An underwater vehicle is trimmed with ballast in its flooded tail cone. The ballast is three like pieces, stacked against the flat rear cap, and it comes off when the vehicle works in fresh water.

- At least 0.4 kg for the three together, with their weight as low as possible.
- Two M5 studs stand out of the cap 30 mm either side of the axis and 32 mm below it, 28 mm long. Each also takes a washer and a lock nut, 7.2 mm together.
- The cone's hollow is 66 mm in radius for the first 24 mm behind the cap.
- A depth sensor and a vacuum port on the cap reach down to 12 mm above the axis and must stay free.
- A zinc anode sits on the same cap, in sea water.
- 15 pieces a year.

The room is round and only its lower half is free, so the plate is the lower part of a disc of 62 mm radius, cut off 8 mm below the axis. That leaves 4 mm to the cone and 20 mm to the fittings above. Its centre of gravity lies about 31 mm down, almost level with the studs.

I laser-cut it from 4 mm stainless 316. Area times thickness is 4,990 x 4 = 20 cm³, or 0.16 kg, and three make 0.48 kg. The stack is 12 mm thick; with washer and nut it takes 19 of the 24 mm. Lead would be smaller, but there is room enough for steel, which needs no casting.

The holes are 5.8 mm, so a plate drops over both studs without fitting. The upper corners are rounded to 4 mm. Bare stainless would make the anode waste away faster, so the plates are painted.

The model, in CadQuery:

```python
"""Stern weight."""

import math

import cadquery as cq

STERN_PLATE_T = 4
STERN_PLATE_R = 62
STERN_PLATE_TOP = -8
STERN_STUDS = ((-30, -32), (30, -32))

half_width = math.sqrt(STERN_PLATE_R**2 - STERN_PLATE_TOP**2)

weight = (
    cq.Workplane("YZ")
    .moveTo(-half_width, STERN_PLATE_TOP)
    .threePointArc((0, -STERN_PLATE_R), (half_width, STERN_PLATE_TOP))
    .close()
    .extrude(STERN_PLATE_T)
    .edges("|X")
    .fillet(4)
)
studs = cq.Workplane("YZ").pushPoints(STERN_STUDS).circle(2.9).extrude(STERN_PLATE_T)

result = weight.cut(studs)
```
